An arm that bridges two overhead conductors is hinged at one end. At the other this pin drops into a fork, and the trolley hangs on it.

- Datum: the outer face of the arm's end plate. The plate is 15 mm thick with a 20 mm reamed hole, accessible from behind.
- Fork: 40 mm thick, its middle 55 mm from the datum, with a mouth 26 mm wide that is open upward.
- A steel locking bolt, 19.8 mm thick, crosses over the pin in the middle of the fork and bears down on it.
- Worst load there: 3.3 kN, while one arm carries the trolley and its rider.
- The pin must be replaceable without replacing the plate.
- The arm swings through 110 degrees, so keep its end light.
- Rain, ice, 10 pieces a year.

The pin is a cantilever: 3.3 kN at 55 mm gives 182 N·m at the plate. The weakest section is the 20 mm spigot in the plate, which has an M8 thread in its middle. Its section modulus is about 765 mm³, so the stress is 238 MPa. 7075-T6 yields near 500 MPa and keeps the arm's end light.

The corner between spigot and collar has a 2 mm radius. A sharp corner would raise the stress there about threefold, to some 700 MPa, so it would yield under the worst load and a crack could start on which the trolley and its rider hang. The radius brings the peak down to about 410 MPa, below yield. It needs room in the plate: the plate's designer is asked for a 2.5 mm chamfer at the hole's outer mouth, without which the collar doesn't seat.

Outside the plate a 35 mm collar, 8 mm thick, seats on its face. From there a cone runs down to 25 mm, reached 24 mm out, before the fork begins at 35 mm. The 25 mm body leaves 1 mm in the fork's mouth.

The spigot is 14 mm long in a 15 mm plate, so a screw and washer from behind clamp collar and plate together, and the pin can be changed.

The pin is 145 mm long outside the plate, with a tapered tip. The steel bolt touches it at a point and will press a small flat into it, so this spot needs regular inspection.

The model, in CadQuery:

```python
"""Head pin."""

import math
import cadquery as cq

PITCH = {3: 0.5, 4: 0.7, 5: 0.8, 6: 1, 8: 1.25, 10: 1.5, 12: 1.75, 16: 2}
HOOD_END = 685
END_PLATE = 15
PIN_D = 25
PIN_END = 830
PIN_SPIGOT = 20
PIN_ROOT = 2  # radius between spigot and collar; a 2.5 chamfer at the plate's hole clears it


def tapped(thread, depth, spare=3):
    """The cutter for a blind tapped hole up z from the origin; the drill goes spare pitches past the thread."""
    pitch = PITCH[thread]
    core = round((thread - pitch) * 10 + 0.01) / 10 / 2  # the drill that comes before the tap
    deep = depth + spare * pitch  # how deep the drill's full diameter goes
    point = core / math.tan(math.radians(59))
    return (
        cq.Workplane("XZ")
        .polyline([(0, -1), (thread / 2, -1), (thread / 2, depth), (core, depth), (core, deep), (0, deep + point)])
        .close()
        .revolve(360, (0, 0, 0), (0, 1, 0))
    )


length, spigot = PIN_END - HOOD_END, PIN_SPIGOT - 0.04

result = (
    cq.Workplane("XZ")
    .moveTo(0, 1 - END_PLATE)
    .lineTo(spigot / 2, 1 - END_PLATE)
    .lineTo(spigot / 2, -PIN_ROOT)
    .tangentArcPoint((spigot / 2 + PIN_ROOT, 0), relative=False)
    .lineTo(35 / 2, 0)
    .lineTo(35 / 2, 8)
    .lineTo(PIN_D / 2, 24)
    .lineTo(PIN_D / 2, length - 20)
    .lineTo(14 / 2, length)
    .lineTo(0, length)
    .close()
    .revolve(360, (0, 0, 0), (0, 1, 0))
    .faces("<Z")
    .edges()
    .chamfer(0.5)
    .cut(tapped(8, 24).translate((0, 0, 1 - END_PLATE)))
)
```
